- Carries and drives one steered front wheel of a toy car.
- Datum: the steering pivot; distances run outboard along the axle.
- Drive comes from a cup with a 6.4 mm bore and a 2.3 mm slot. Its mouth is 10 mm across and lies at 2.5 mm. The axle tilts 26.7° in it and is turned by a 2 x 10 mm cross pin through the pivot.
- Two bronze bushes, 4.0 mm bore and 4 mm long, with outer faces at 6.5 and 18 mm.
- A plastic wheel hub with a 3.62 mm bore sits from 18.3 to 25.2 mm and is pressed on.
- An M2 screw from outside holds the wheel and reaches in to 22 mm.
- Wheel's middle plane at 25.25 mm.
- Loads: 0.15 N m drive; 100 N across the wheel in a knock.
- Damp and dust. Quantity: 10,000 a year.

Bending by the wheel governs: 100 N x 9.25 mm at the middle of the outer bush gives about 150 MPa in a 3.95 mm journal. Plain free-cutting steel bears that, turns quickly from bar and takes a zinc coat.

The inner end is a 6 mm ball, drilled 1.98 mm to grip the cross pin. Behind it the neck is 3.2 mm: thin enough to clear the cup's mouth at full tilt, and only 23 MPa in torsion at 0.15 N m. A 6 mm collar ends at 6.4 mm and runs against the inner bush, with 0.1 mm of play there and 0.3 mm at the hub.

The last 7 mm are knurled to 3.7 mm, below the journal, so the bushes slide over them. The end is tapped M2 for 4.5 mm, and the screw uses 3.2 mm of it.

CAD program (OpenSCAD, mm):

```openscad
// Stub axle.

$fn = 96;

HUB_X = 71.3;
SHAFT_D = 3.95;
KNURL_D = 3.7;
KNURL_L = 7;
SHAFT_CHAMFER = 0.3;
HUB_SEAT = KNURL_L - 0.1;  // a hub is pressed on until the shaft's end meets the floor of this bore
WHEEL_SCREW = 2;
TAP_DRILL = 1.6;
TAP_DEPTH = 4.5;
TAP_DRILL_DEPTH = 5.5;
PIN_D = 2;
KINGPIN_X = 53;
DRIVE_BALL = 6;
STUB_NECK = 3.2;
STUB_COLLAR = [5.2, 6.4];

function lean(height, draft) = abs(height) * tan(draft);

// The profile of the knurled end for a hub whose face lies at hub; a wheel's screw goes into it.
function shaft_end(hub) =
    let (r = SHAFT_D / 2, k = KNURL_D / 2, c = SHAFT_CHAMFER, end = hub + HUB_SEAT,
         thread = WHEEL_SCREW / 2, drill = TAP_DRILL / 2, floor_z = end - TAP_DRILL_DEPTH)
    [
        [r, end - KNURL_L], [k, end - KNURL_L], [k, end - c], [k - c / 2, end],
        [thread, end], [thread, end - TAP_DEPTH], [drill, end - TAP_DEPTH],
        [drill, floor_z], [0, floor_z - lean(drill, 31)]
    ];

// Points of an arc about the origin, from angle a to angle b.
function arc(r, a, b, steps = 36) =
    [for (i = [0:steps]) let (t = a + (b - a) * i / steps) r * [cos(t), sin(t)]];

STUB_TIP = 2.4;

r = DRIVE_BALL / 2;
neck = STUB_NECK / 2;

module stub() {
    difference() {
        rotate_extrude()
            polygon(concat(
                arc(r, -asin(STUB_TIP / r), acos(neck / r)),
                [
                    [neck, STUB_COLLAR[0]], [r, STUB_COLLAR[0]],
                    [r, STUB_COLLAR[1]], [SHAFT_D / 2, STUB_COLLAR[1]]
                ],
                shaft_end(HUB_X - KINGPIN_X),
                [[0, -STUB_TIP]]
            ));
        rotate([0, 90, 0])
            cylinder(d = PIN_D - 0.02, h = 2 * DRIVE_BALL, center = true);
    }
}

stub();
```
